- Job: the fixed half of a prosthetic finger's knuckle. Datum: the joint axis, x along the straight finger.
- It stands on a flat lug, 16 mm wide (15 mm at the thumb), whose face is 13 mm behind the axis. At the fingers a step on the lug, 3 mm high, begins 9 mm to the back of the axis. Two M2 screws come through the lug 4.6 mm either side of the middle and 2 mm to the palm side, leaning 8°.
- The finger's fork, 15 mm across with 7 mm between its ears, swings 0 to 90° toward the palm. Its tail, on the back side, reaches 10 mm behind the axis and stops the open finger against this part.
- On the axis: two bushes with 4.02 mm press seats, and between them a pulley 14.9 mm across and 2.2 mm thick.
- Beside the pulley, a spring on each side: 8 mm across, with an 11.2 mm leg to anchor here.
- A 0.8 mm tendon arrives from the back in a 1.4 mm sheath that must be stopped here. It meets the pulley at 7 mm radius, leaning 10°.
- Worst load: 25 N pushing the finger open, 82 mm out.
- Dry indoor use; 100 a year.

The finger pries at the lug with 25 N × 95 mm = 2.4 N m. The foot therefore runs 9 mm to the back of the axis, which puts its edge 11 mm from the screws and leaves each with about 108 N. Their threads go 5.5 mm deep.

I mill it from 7075-T6: the cheeks are thin and the threads small. The cheeks measure 6.7 mm over both, 0.15 mm clear of each ear. A 2.3 mm slot takes the pulley, and its floor passes 7.6 mm from the axis, 0.15 mm beyond the rim. That floor leans 14°, which leaves metal for the sheath's seat, 1.5 mm across and 3 mm deep, with a 0.9 mm hole onward for the tendon.

Recesses of 8.4 mm take the springs and leave webs 1.05 mm thick, bored 4 mm for the bushes. A groove from each recess holds the spring's long leg. The seat is drilled before the slot is sawn.

The part in build123d (millimetres):

```python
"""Digit base."""

from build123d import *

LINK_D = 15
LINK_R = LINK_D / 2
CHEEKS_W = 6.7
PULLEY_GAP = 2.3
COIL_ROOM = 8.4
WEB_Z = 2.2
EAR_R = 3.5
SEAM = 5
STUB_Y = -1
CUTTER_R = 1.5
FINE_R = 0.8
LINK_TAIL = 10
LEG_GROOVE_W = 1.8
BASE_SLOT, BASE_SLOT_LEAN = 7.6, 14  # its floor leans, and leaves metal for the sheath's seat
FOOT_T, FOOT_BACK = 3, -9
FOOT_X = -LINK_TAIL - FOOT_T
FOOT_SCREW, FOOT_SCREW_LEAN, FOOT_TAP = (2, 4.6), 8, 5.5  # y, z; they lean as the lug's screws do, with the heads toward the back
TENDON_LEAN = 10
SHEATH_END = 5.7
BUSH_D = 4
TENDON_HOLE = 0.9
SHEATH_HOLE = 1.5
KNUCKLE_PULLEY = (7, 0.9, 7.45)
SPRING_WIRE = 0.55
SPRING_R = 3.7
RELIEF_Y = -SPRING_R - SPRING_WIRE / 2
LUG_W = 16
TO_BACK = Rot(90, 0, 0)
FROM_TIP = Rot(0, -90, 0)
FOOT_SCREWS = [Pos(FOOT_X, FOOT_SCREW[0], side * FOOT_SCREW[1]) * Rot(0, 0, FOOT_SCREW_LEAN) * FROM_TIP for side in (-1, 1)]  # on a digit's sole, z toward the head
SHEATH_STOP = Rot(0, 0, -TENDON_LEAN) * Pos(-KNUCKLE_PULLEY[0], -SHEATH_END) * TO_BACK  # the floor of the sheath's seat, z outward


def outline(*corners):
    """A sketch through corners x, y, with a radius as a third number where one is rounded."""
    points = [corner[:2] for corner in corners]
    if sum(a[0] * b[1] - a[1] * b[0] for a, b in zip(points, points[1:] + points[:1])) < 0:
        points.reverse()
    with BuildSketch() as shape:
        Polygon(*points, align=None)
        for x, y, radius in (corner for corner in corners if len(corner) == 3):
            fillet(shape.vertices().sort_by_distance((x, y, 0))[0], radius)
    return shape.sketch


def oblong(x0, x1, y0, y1, radius=0):
    return outline(*[(x, y, radius) if radius else (x, y) for x, y in ((x0, y0), (x1, y0), (x1, y1), (x0, y1))])


def shoulder_cut(back, reach):
    """What is taken off beside a pair of cheeks, so that a fork with a tail of that length swings a quarter turn."""
    heel = [(-back, -LINK_D), (-back, STUB_Y, FINE_R), (-SEAM, STUB_Y)] if back > SEAM else [(-back, -LINK_D), (-SEAM, STUB_Y, CUTTER_R)]
    return outline(*heel, (-EAR_R, 3), (-EAR_R, LINK_D), (reach, LINK_D), (reach, -LINK_D))


def spring_room(end):
    """The recess for a spring's coils, and the groove in which its long leg lies."""
    with BuildSketch() as room:
        Circle(COIL_ROOM / 2)
        add(oblong(end, 0, RELIEF_Y, RELIEF_Y + LEG_GROOVE_W, FINE_R))
    return room.sketch


with BuildPart() as base:
    with BuildSketch(Plane.YZ.offset(-LINK_TAIL)):
        Circle(LINK_R)
    extrude(amount=LINK_TAIL + LINK_R)
    with BuildSketch():
        with Locations((-LINK_R, 0)):
            SlotCenterToCenter(LINK_D, LINK_D - 0.4)
        with Locations((-EAR_R, 0)):
            Rectangle(LINK_D, LINK_D, align=(Align.MAX, Align.MIN))
    extrude(amount=LINK_D, both=True, mode=Mode.INTERSECT)
    extrude(Plane.YZ.offset(FOOT_X) * oblong(FOOT_BACK, LINK_R, -LUG_W / 2, LUG_W / 2, 0.5), amount=FOOT_T)
    for side in (1, -1):
        flank = Plane.XY.offset(side * CHEEKS_W / 2)
        extrude(flank * shoulder_cut(LINK_TAIL, LINK_D), amount=side * LINK_R, mode=Mode.SUBTRACT)
        extrude(Plane.XY.offset(side * WEB_Z) * spring_room(FOOT_X + 0.9), amount=side * LINK_R, mode=Mode.SUBTRACT)
    with Locations(Rot(0, 0, BASE_SLOT_LEAN) * Pos(-BASE_SLOT, 0)):
        Box(2 * LINK_D, 2 * LINK_D, PULLEY_GAP, align=(Align.MIN, Align.CENTER, Align.CENTER), mode=Mode.SUBTRACT)
    Hole(BUSH_D / 2)
    with Locations(SHEATH_STOP * Pos(0, 0, 3)):
        CounterBoreHole(TENDON_HOLE / 2, SHEATH_HOLE / 2, 3, 3 + SHEATH_END)
    with Locations(*FOOT_SCREWS):
        Hole(1, FOOT_TAP)

result = base.part
```
